This housing encloses a servo motor's holding brake and carries its encoder. Datum: front joint face on the motor axis, z rearward, y up; mm.

- Front neighbour: outline 125 wide, 130 high; spigot 115.93 × 4 with 1.5 O-ring; 4 mm dowel at (−34.5, −57.5), 2.5 proud.
- Four M6 tie bolts: (57.5, 34.5) and every 90° on.
- Two M5 screw heads, 9 across and 6 high, stand on the neighbour at ±(57.5, −34.5).
- Brake: 100 across, its front plate 104, rear face at z 27, four M4 on a 48 circle at 45°; reaction 12 N m. Its leads circle it out to radius 55.5.
- Encoder: seat at z 36.5, pilot 67.93 × 4.5 with 1.5 O-ring; four M3 on a 90 circle from 36°; 4 mm dowel at (−30, −30), pressed into this housing and 2.5 proud. Its coupling to the motor shaft, 12 across, passes through the housing on the axis.
- Brake socket on top at x 29, z 14.5: 24 square, M2.5 on an 18 square.
- IP67, 100 °C, 20,000 a year.

The housing must seal at three places and hold brake and encoder on one axis. Its bosses are thick and its sealing faces are turned, so I choose gravity die-cast A356, which stays sounder there than a pressure casting. The casting has 1 to 1.5° of outside draft and 1.2 mm of stock on the joint faces.

A recess 2 mm deep and 100.06 across centres the brake. Behind it a 4.5 mm web takes the four M4 screws; 12 N m puts only 12,000 / 24 / 4 = 125 N across each. The room around the brake is at least 56 mm in radius where the leads run, which clears them.

Stepped mouths hold the O-rings at both ends. Two corners are cut away 11 mm deep for the M5 heads. The two tie bolts near the sides would leave only 1.7 mm of wall in front and 1.15 mm at the rear, so beads of 5.7 mm radius run along them. With their draft they leave 2.4 mm in front and 1.85 mm at the rear. A flat pad at y 73 carries the socket.

The part in CadQuery (millimetres):

```python
"""Brake housing."""

import math
import cadquery as cq

flange = 130
front_l, frame_l, rear_l, housing_l, boss_h = 18, 80, 26.5, 30.5, 6
frame_at = front_l
rear_at = frame_at + frame_l
housing_at = rear_at + rear_l
body_w, top_w, side_h, scoop_r, edge_chamfer = 125, 84, 86, 12, 1.2
lobe_x, lobe_y = 57.5, 34.5
tie_spots = [(lobe_x, lobe_y), (-lobe_y, lobe_x), (-lobe_x, -lobe_y), (lobe_y, -lobe_x)]
dowel_spot, encoder_dowel_spot = (-lobe_y, -lobe_x), (-30, -30)
dowel_d, dowel_l, dowel_out, dowel_drill, dowel_mouth = 4, 8, 2.5, 3.8, 0.4  # a dowel only clocks: it enters after the spigot
dowel_tight, dowel_loose, dowel_in, dowel_depth = dowel_d - 0.02, dowel_d + 0.2, dowel_l - dowel_out, dowel_out + 1
dowel_drill_depth = dowel_in + 1.5
thick_stock = 1.2
pad_stock = 1.5
draft = 1
short_draft = 1.5
core_draft = 3
thick_blend = 1.5
spigot_l = 4
lead_in = 0.5
gland_w = 2.1
gland_depth = 1.15
pitch_of = {2.5: 0.45, 3: 0.5, 4: 0.7, 5: 0.8, 6: 1}
clearance_of = {2.5: 2.9, 3: 3.4, 4: 4.5, 5: 5.5, 6: 6.6}
base_thread_l = 6.3
small_thread_l = 6.2
small_holes = 18
small_hole = 12
brake_plug_at, brake_plug_x, brake_pad_w, brake_pad_y = 139, 29, 26, 73
housing_bore, housing_floor, housing_hole, brake_way_depth = 116, 25, 28, 31
register_d, register_depth = 68, 5
relief_l, relief_w, bead_r = 11, 11, 5.7
yoke_d = 100
yoke_seat = 27
yoke_screw_pcd = 48
octagon = 83
octagon_flat = 55
octagon_pcd = 90
base_screw_angle = 54


def lean(depth, angle=core_draft):
    return depth * math.tan(math.radians(angle))


def four_ways(quarter):
    """A whole outline from its upper right quarter."""
    upper = quarter + [(-x, y) for x, y in reversed(quarter)]
    return upper + [(-x, -y) for x, y in upper]


body_corner = [(body_w / 2, side_h / 2 - edge_chamfer), (body_w / 2 - edge_chamfer, side_h / 2), (top_w / 2, side_h / 2),
               (top_w / 2, flange / 2 - edge_chamfer), (top_w / 2 - edge_chamfer, flange / 2)]
body_points = four_ways(body_corner)
octagon_points = four_ways([(octagon / 2, octagon_flat / 2), (octagon_flat / 2, octagon / 2)])


def tap_drill(d):
    return round(d - pitch_of[d], 2)


def drilled_depth(d, depth):
    return depth + 3 * pitch_of[d]


def gland(d, z, way, depth=gland_depth):
    """From a face at z into a bore of d: the step for the O-ring, and the lead-in of the bore."""
    return [(d / 2 + gland_w, z), (d / 2 + gland_w, z + way * depth), (d / 2 + 0.3, z + way * depth), (d / 2, z + way * (depth + 0.3))]


def inside(path):
    """All that lies between the path, as (radius, z), and the axis."""
    points = [(0, path[0][1]), *path, (0, path[-1][1])]
    return cq.Workplane("XZ").polyline(points).close().revolve(360, (0, 0, 0), (0, 1, 0))


housing_end = housing_l + boss_h
housing_bore_path = [*gland(housing_bore, 0, 1), (housing_bore / 2, spigot_l + 0.5), (housing_bore / 2 - 2, spigot_l + 2.5)]
yoke_seat_path = [(yoke_d / 2 + 0.03 + lead_in, housing_floor), (yoke_d / 2 + 0.03, housing_floor + lead_in), (yoke_d / 2 + 0.03, yoke_seat)]
register_path = [*gland(register_d, housing_end, -1), (register_d / 2, housing_end - register_depth)]
brake_plug_z = brake_plug_at - housing_at
room_r, length, register_floor = housing_bore / 2 - 1, housing_l + thick_stock, housing_end - register_depth + thick_stock

# The drafted body, with its scooped corners, and the octagonal boss
body_sketch = (
    cq.Sketch()
    .polygon([*body_points, body_points[0]])
    .vertices(cq.selectors.BoxSelector((-top_w / 2 - 5, -side_h / 2 - 5, -1), (top_w / 2 + 5, side_h / 2 + 5, 1)))
    .fillet(scoop_r)
)
boss = cq.Workplane("XY", origin=(0, 0, housing_l)).polyline(octagon_points).close().extrude(boss_h, taper=short_draft)
boss_reach = octagon / 2 + 0.5
housing = (
    cq.Workplane("XY", origin=(0, 0, -thick_stock))
    .placeSketch(body_sketch)
    .extrude(length, taper=draft)
    .union(boss)
    .edges(cq.selectors.BoxSelector((-boss_reach, -boss_reach, housing_l - 0.1), (boss_reach, boss_reach, housing_l + 0.1)))
    .fillet(thick_blend)
)

# The pad for the brake plug
pad_y0, pad_y1 = flange / 2 - 10, brake_pad_y + pad_stock
housing = housing.union(
    cq.Workplane("XY", origin=(brake_plug_x, (pad_y0 + pad_y1) / 2, -thick_stock))
    .rect(brake_pad_w, pad_y1 - pad_y0)
    .extrude(brake_plug_z + brake_pad_w / 2 + 0.5 + thick_stock, taper=draft)
)

# Beads along the two bolts that lie close under the sides
housing = housing.union(
    cq.Workplane("XY", origin=(0, 0, -thick_stock)).pushPoints(tie_spots[::2]).circle(bead_r).extrude(length, taper=draft)
)

# Room for the brake
room = inside([(room_r, -thick_stock), (room_r - lean(housing_floor, 2), housing_floor), (yoke_d / 2 - 1, housing_floor), (yoke_d / 2 - 2, yoke_seat - thick_stock),
               (housing_hole / 2 + lean(7), yoke_seat - thick_stock), (housing_hole / 2, register_floor)])
room = room.edges("%CIRCLE").filter(lambda e: e.radius() > yoke_d / 2 and e.Center().z > 0).fillet(2)
housing = housing.cut(room)

# Faced front, rear and pad, then the turned bores
housing = housing.intersect(cq.Workplane("XY").box(flange, 2 * brake_pad_y, housing_end, centered=(True, True, False)))
for path in (housing_bore_path, yoke_seat_path, register_path):
    housing = housing.cut(inside(path))

# The corners that are cut away for the heads of the M5 screws on the front neighbour
relief_x, relief_y = (body_w / 2 + lobe_x) / 2, (side_h / 2 + lobe_y) / 2
housing = housing.cut(
    cq.Workplane("XY")
    .pushPoints([(relief_x, -relief_y), (-relief_x, relief_y)])
    .rect(body_w / 2 - lobe_x + relief_w, side_h / 2 - lobe_y + relief_w)
    .extrude(relief_l)
    .edges("|Z")
    .fillet(relief_w / 2)
)

rear = cq.Workplane("XY", origin=(0, 0, housing_end))
front_dowel = cq.Workplane("YX", origin=(*dowel_spot, 0))
pad = cq.Workplane("ZX", origin=(brake_plug_x, brake_pad_y, brake_plug_z))

# Bolts, yoke screws, base screws and dowels
housing = housing.copyWorkplane(rear).pushPoints(tie_spots).hole(clearance_of[6])
housing = housing.copyWorkplane(rear).polarArray(yoke_screw_pcd / 2, 45, 360, 4).hole(clearance_of[4])
housing = (
    housing.copyWorkplane(rear)
    .polarArray(octagon_pcd / 2, 90 - base_screw_angle, 360, 4)
    .cboreHole(tap_drill(3), 3, base_thread_l, drilled_depth(3, base_thread_l))
)
housing = housing.copyWorkplane(front_dowel).pushPoints([(0, 0)]).cskHole(dowel_loose, dowel_loose + 2 * dowel_mouth, 90, dowel_depth)
housing = housing.copyWorkplane(rear).pushPoints([encoder_dowel_spot]).cskHole(dowel_tight, dowel_tight + 2 * dowel_mouth, 90, dowel_in)
housing = housing.copyWorkplane(rear).pushPoints([encoder_dowel_spot]).hole(dowel_drill, dowel_drill_depth)

# The way for the brake's wires, and the screws of its plug
housing = housing.copyWorkplane(pad).pushPoints([(0, 0)]).hole(small_hole, brake_way_depth)
housing = (
    housing.copyWorkplane(pad)
    .rarray(small_holes, small_holes, 2, 2)
    .cboreHole(tap_drill(2.5), 2.5, small_thread_l, drilled_depth(2.5, small_thread_l))
)

result = housing
```
